The lowest member of a welded bracket that carries a cable chain's moving end on a gantry carriage. It links the bracket's foot to its post.

Distances run from the post's axis, along this member:
- Post: 38.1 mm square steel tube, 4.76 mm wall, at right angles to this member; the two form a corner.
- Foot: a steel plate from 35 to 99 mm, its face 19 mm below this member's axis. Its screws have 13 mm heads, centred 39 mm either side of the axis, and need a key from above.
- The far end is closed by a 3 mm cap, which must not overhang the foot.
- Load: 100 N in any direction, 122 mm above this member's axis and 96 mm to one side of it.
- 40 needed each year; painted.

The load is small: from the foot's edge its lever is about 160 mm, so 100 x 0.16 = 16 Nm. The post's own tube, 38.1 mm square with 4.76 mm wall, has a section modulus of about 5,700 mm3, so the stress is a few MPa. I use that section for another reason: the corner then closes wall to wall and the shop stocks one tube.

One end is sawn at 45 degrees for the post, the other square for the cap. The length on the axis is 93 mm. With the cap it ends at 96 mm, still on the foot, and it lies on the plate for 58 mm, enough for a weld along each side. The screw heads keep 13 mm clear of its flanks.

S235 tube welds without preparation, and two saw cuts finish the piece.

The model, in FreeCAD:

```python
"""Bracket leg. x runs from the post's axis to the cap; +y is up, so the foot lies toward -y."""

import math
import FreeCAD as App
import Part
from FreeCAD import Vector

TUBE, TUBE_WALL, TUBE_R = 38.1, 4.76, 7
POST_X = -389
LOWER_END = -296


def rounded(w, h, r, x0, x1):
    bar = Part.makeBox(x1 - x0, w, h, Vector(x0, -w / 2, -h / 2))
    corners = [e for e in bar.Edges if e.BoundBox.XLength > (x1 - x0) / 2]
    return bar.makeFillet(r, corners)


def prism(points, z0, z1):
    wire = Part.makePolygon([Vector(x, y, z0) for x, y in [*points, points[0]]])
    return Part.Face(wire).extrude(Vector(0, 0, z1 - z0))


def square_tube(length, start=0, end=0):
    """Along x; start and end are the mitres in degrees, through the axis."""
    a, b = (TUBE * math.tan(math.radians(m)) for m in (start, end))
    outer = rounded(TUBE, TUBE, TUBE_R, -TUBE, length + TUBE)
    inner = rounded(TUBE - 2 * TUBE_WALL, TUBE - 2 * TUBE_WALL, TUBE_R - TUBE_WALL, -TUBE, length + TUBE)
    mitred = prism([(-a, -TUBE), (length - b, -TUBE), (length + b, TUBE), (a, TUBE)], -TUBE, TUBE)
    return outer.cut(inner).common(mitred)


BRACKET_LEG = (LOWER_END - POST_X, 45, 0)

result = square_tube(*BRACKET_LEG)
Part.show(result)
```
